The hand of a barbecue thermometer, read from about 1.5 m through glass. Radii are from the shaft's axis, heights from the dial's face.

- Scale: a ring at radius 17.7, with ticks outward to 19.4 (short) and 20 mm (long). The closest ticks are 4.2° apart, and the finest are 0.3 mm wide. The dial is white.
- Hub: a 1.2 mm neck passes through the hand, with a head 1.9 mm across and 0.4 mm high above it and a staked flange 1.7 mm across below.
- The hand's underside runs at 1.8 mm; the glass is at 3.9 mm, and the shaft lifts up to 0.95 mm when hot.
- A weak bimetal coil turns it and carries its weight.
- Nothing stands in its way inside radius 26.
- Up to 250 °C. Make 100,000 a year.

A light hand suits the weak coil, so it is stamped from 0.3 mm aluminium 3003-H14, soft enough to be staked on the hub. It is painted red to stand out on white; the paint must bear 250 °C.

The tip reaches 18.5 mm, 0.8 mm past the ring, so it ends among the ticks and leaves their outer ends in sight. The last 6 mm is a needle 0.5 mm wide. The closest ticks are 1.3 mm apart at the ring, so the needle never hides two at once.

From there the hand widens evenly to a tail 2.4 mm wide and 3.6 mm long, with rounded corners, which shows at a glance which end is which. At the hub it is nearly 2 mm wide. That leaves about 0.4 mm of metal on each side of the 1.2 mm hole, and the hub's head stays within the outline.

When hot, 3.9 - 2.1 - 0.95 = 0.85 mm is left between the hand and the glass. The hub's head takes 0.4 mm of that, so the hub clears the glass by 0.45 mm.

CAD program (CadQuery, mm):

```python
"""Pointer. Its underside is at z = 0, 1.8 mm above the dial's face; the shaft's axis is Z, and the tip points to -Y."""

import math

import cadquery as cq

POINTER_T = 0.3
POINTER_L, WAIST_L, NEEDLE_W = 18.5, 12.5, 0.5
TAIL_L, TAIL_W = 3.6, 2.4
HUB_NECK = 1.2
TIP_R, WAIST_R, TAIL_R = 0.2, 10, 1

# the waist arc runs from the straight needle into the flared tail
flare = math.atan2((TAIL_W - NEEDLE_W) / 2, TAIL_L + WAIST_L)
tangent = WAIST_R * math.tan(flare / 2)
waist_start = (NEEDLE_W / 2, -WAIST_L - tangent)
waist_end = (NEEDLE_W / 2 + tangent * math.sin(flare), -WAIST_L + tangent * math.cos(flare))

pointer = (
    cq.Workplane("XY")
    .moveTo(-NEEDLE_W / 2, -POINTER_L)
    .lineTo(NEEDLE_W / 2, -POINTER_L)
    .lineTo(*waist_start)
    .tangentArcPoint(waist_end, relative=False)
    .lineTo(TAIL_W / 2, TAIL_L)
    .lineTo(-TAIL_W / 2, TAIL_L)
    .lineTo(-waist_end[0], waist_end[1])
    .tangentArcPoint((-waist_start[0], waist_start[1]), relative=False)
    .close()
    .extrude(POINTER_T)
    .edges("|Z and <Y")
    .fillet(TIP_R)
    .edges("|Z and >Y")
    .fillet(TAIL_R)
    .faces(">Z")
    .workplane(origin=(0, 0, 0))
    .hole(HUB_NECK)
)

result = pointer
```
